- Middle housing of a small servo motor: holds the stator and carries its heat forward. 10,000 a year.
- Datum: axis, and front joint face z = 0; rear joint face z = 56.
- Stator: steel, 55.1 ± 0.04 mm, 42 long, put in from the rear, must stop with its front at z = 7.5. A tab at +x, 2.8 wide, reaches 27.95 from the axis.
- End shields: spigots 53.96 (front) and 54.96 (rear), 4 long. Each carries an O-ring 56 × 1 on a 56 mm land, behind a 57.1 shoulder 0.7 high.
- Four M3 tie screws pass at (±17, ±27).
- M5 screw heads, 8.5 across, pass from behind at (±24.75, ±24.75).
- A gasket 29 wide lies on a flat at y = 30 over the last 12 mm; labels 27.5 × 20 on both x sides.
- Torque 3.05 N m peak; about 100 °C; IP65.

The section is the same from end to end, so I extrude it in 6063-T6, saw it and bore it. It is 60 mm square, which gives the gasket and labels their flats. The corners step back to 20 mm with an R5 inside, 0.4 mm clear of the M5 heads.

The 55 mm bore narrows to 54 at z = 7.5, and this 0.5 mm step stops the stator. The fit is nominally 0.1 mm tight. Heated to 200 °C the bore opens by 55 × 23e-6 × 180 = 0.23 mm, and the stack drops in. A keyway 3 mm wide, 28.1 from the axis, takes the tab if heat loosens the fit.

Each end has a 57.5 mm gland, which squeezes the O-ring by 25%. Its wall lies farther out than the keyway, so the ring seals on an unbroken circle. A lead-in of 58.4 mm guides the ring. The wall is 2.5 mm at the flats, 1.25 at the glands and 0.8 at their mouths.

The model, in OpenSCAD:

```openscad
// Body.

$fn = 192;

FRAME = 60;
STEP = 20;  // the corners are stepped back to this, to reach the mounting screws
STEP_INNER_R = 5;
STEP_OUTER_R = 2;
TIE_XY = [17, 27];
TIE_HOLE = 3.4;  // ISO 273 medium for M3
LEAD_IN = 0.3;
BODY_AT = 11;
BODY_LEN = 56;
BORE = 55;
FRONT_BORE = 54;  // its step is the stator's stop
GLAND_D = 57.5;
GLAND_LEN = 2.4;  // 25% of squeeze
GLAND_MOUTH = 58.4;
GLAND_LEAD = 0.7;  // lead-in, wider than the ring on its land
STATOR_KEY_W = 3;
STATOR_KEY_TO = 28.1;  // keeps the stator from turning when the body is hot
STACK_AT = 18.5;
eps = 0.01;

module corners(x, y) {
    for (sx = [-1, 1], sy = [-1, 1])
        translate([sx * x, sy * y, 0])
            children();
}

module frame() {
    offset(r = STEP_OUTER_R) offset(delta = -STEP_OUTER_R)
        offset(r = -STEP_INNER_R) offset(delta = STEP_INNER_R)
            union() {
                square([FRAME, 2 * STEP], center = true);
                square([2 * STEP, FRAME], center = true);
            }
}

BODY_CONTOUR = [
    [GLAND_MOUTH / 2, BODY_LEN],
    [GLAND_D / 2, BODY_LEN - GLAND_LEAD],
    [GLAND_D / 2, BODY_LEN - GLAND_LEN],
    [BORE / 2 + LEAD_IN, BODY_LEN - GLAND_LEN],
    [BORE / 2, BODY_LEN - GLAND_LEN - LEAD_IN],
    [BORE / 2, STACK_AT - BODY_AT],
    [FRONT_BORE / 2, STACK_AT - BODY_AT],
    [FRONT_BORE / 2, GLAND_LEN + LEAD_IN],
    [FRONT_BORE / 2 + LEAD_IN, GLAND_LEN],
    [GLAND_D / 2, GLAND_LEN],
    [GLAND_D / 2, GLAND_LEAD],
    [GLAND_MOUTH / 2, 0]
];

module bore() {
    rotate_extrude()
        polygon(concat(
            [[0, BODY_LEN + eps], [GLAND_MOUTH / 2, BODY_LEN + eps]],
            BODY_CONTOUR,
            [[GLAND_MOUTH / 2, -eps], [0, -eps]]
        ));
}

module body() {
    difference() {
        linear_extrude(height = BODY_LEN)
            frame();
        bore();
        translate([0, -STATOR_KEY_W / 2, -eps])
            cube([STATOR_KEY_TO, STATOR_KEY_W, BODY_LEN + 2 * eps]);
        corners(TIE_XY[0], TIE_XY[1])
            translate([0, 0, -eps])
                cylinder(d = TIE_HOLE, h = BODY_LEN + 2 * eps);
    }
}

body();
```
